- Side wall of one half of a belt guard on a diesel engine; it stops fingers from the side while the engine runs.
- Datum: crankshaft axis, y toward this half's side, z up; x forward from the gear case's front face.
- Turning inside: a damper of radius 170 at x = 8 to 44; a crank pulley of radius 95 and, centred on z = 380, a fan pulley of radius 105, both reaching x = 105.
- The gear case has M8 threads at (y, z) = (55, -210), (210, 150) and (60, 525).
- The other half of the guard ends at y = -1. A flat 2 mm front cover is welded inside this part's front edge.
- A fan guard that doesn't move with the engine stands at x = 137.
- Openings up to 8 mm are allowed where the moving part is at least 20 mm behind.
- Engine vibration, oil mist. Make 200 a year.

The band is one strip of 2 mm DC01, laser cut with its three fixing tabs and folded round the pulleys in four bends. Straight sides are enough.

Its inside runs at z = -190, y = 190 and z = 505. That leaves 20 mm to the damper below and beside it, and 20 mm to the fan pulley above. The rear edge stops 6 mm off the gear case, and 6 mm is allowed with the damper 20 mm behind. The ends stop at y = 1, so 2 mm parts the two halves and each comes off alone.

The strip is 120 mm wide and reaches x = 126. That encloses the pulleys and leaves 11 mm to the fan guard for the engine's rocking.

The tabs are 40 mm wide and turned outward, so the M8 bolts are reached from in front, outside the band. Powder coating follows once the cover is welded in.

The part in OpenSCAD (millimetres):

```openscad
// Far belt band. Here X runs rearward from the face of the flywheel housing,
// so the brief's x is GEAR_CASE_X - X; y and z are the brief's.

$fn = 96;

SHEET = 2;
CLEAR_8 = 9;
GEAR_CASE_X = -1230;
BELT_GUARD_X = -1356;
GUARD_LOW = -190;
GUARD_HIGH = 505;
GUARD_TAB = 20;
TAB_WIDTH = 40;
eps = 0.01;

// The band's inner line, as [y, z]
line = [[1, GUARD_HIGH], [120, GUARD_HIGH], [190, 250],
        [190, -110], [110, GUARD_LOW], [1, GUARD_LOW]];
// Each tab's y, z and turn about X
tabs = [[55, GUARD_LOW, 180], [190, 150, -90], [60, GUARD_HIGH, 0]];

function unit(v) = v / norm(v);
function left(a, b) = let (w = unit(b - a)) [-w.y, w.x];

// The points of an arc that rounds corner p between its neighbours a and b.
function corner_arc(a, p, b, radius) =
    let (u = unit(a - p), v = unit(b - p),
         half = acos(u * v) / 2,
         centre = p + unit(u + v) * radius / sin(half),
         first = p + u * radius / tan(half) - centre,
         start = atan2(first.y, first.x),
         sweep = (180 - 2 * half) * sign(cross(-u, v)),
         steps = max(4, ceil($fn * abs(sweep) / 360)))
    [for (i = [0:steps])
        centre + radius * [cos(start + sweep * i / steps), sin(start + sweep * i / steps)]];

// A polygon; the third number of a corner is its radius, 0 for a sharp one.
module outline(corners) {
    n = len(corners);
    xy = [for (c = corners) [c.x, c.y]];
    polygon([for (i = [0:n - 1])
        each corners[i].z > 0
            ? corner_arc(xy[(i + n - 1) % n], xy[i], xy[(i + 1) % n], corners[i].z)
            : [xy[i]]]);
}

// The section of a folded strip, whose metal lies to the left of the line through the points.
module bent(points, thickness = SHEET, radius = SHEET) {
    last = len(points) - 1;
    lefts = [for (i = [0:last - 1]) left(points[i], points[i + 1])];
    before = [for (i = [0:last]) lefts[max(i - 1, 0)]];
    after = [for (i = [0:last]) lefts[min(i, last - 1)]];
    turns = [for (i = [0:last]) cross(before[i], after[i])];

    one = [for (i = [0:last])
        [points[i].x, points[i].y,
         turns[i] > 0 ? radius + thickness : turns[i] < 0 ? radius : 0]];
    other = [for (i = [last:-1:0])
        let (back = points[i] + (before[i] + after[i]) * thickness / (1 + before[i] * after[i]))
        [back.x, back.y,
         turns[i] > 0 ? radius : turns[i] < 0 ? radius + thickness : 0]];
    outline(concat(one, other));
}

// An angle tab with its bolt hole, standing up from the origin's height.
module tab() {
    difference() {
        rotate([90, 0, 0])
            linear_extrude(TAB_WIDTH, center = true)
                bent([[GEAR_CASE_X - 10, 0], [GEAR_CASE_X, 0], [GEAR_CASE_X, GUARD_TAB + 14]]);
        translate([GEAR_CASE_X - SHEET - eps, 0, GUARD_TAB])
            rotate([0, 90, 0])
                cylinder(d = CLEAR_8, h = SHEET + 2 * eps);
    }
}

module belt_band() {
    translate([BELT_GUARD_X, 0, 0])
        rotate([90, 0, 90])
            linear_extrude(GEAR_CASE_X - 3 * SHEET - BELT_GUARD_X)
                bent(line);
    for (t = tabs)
        translate([0, t[0], t[1]])
            rotate([t[2], 0, 0])
                tab();
}

belt_band();
```
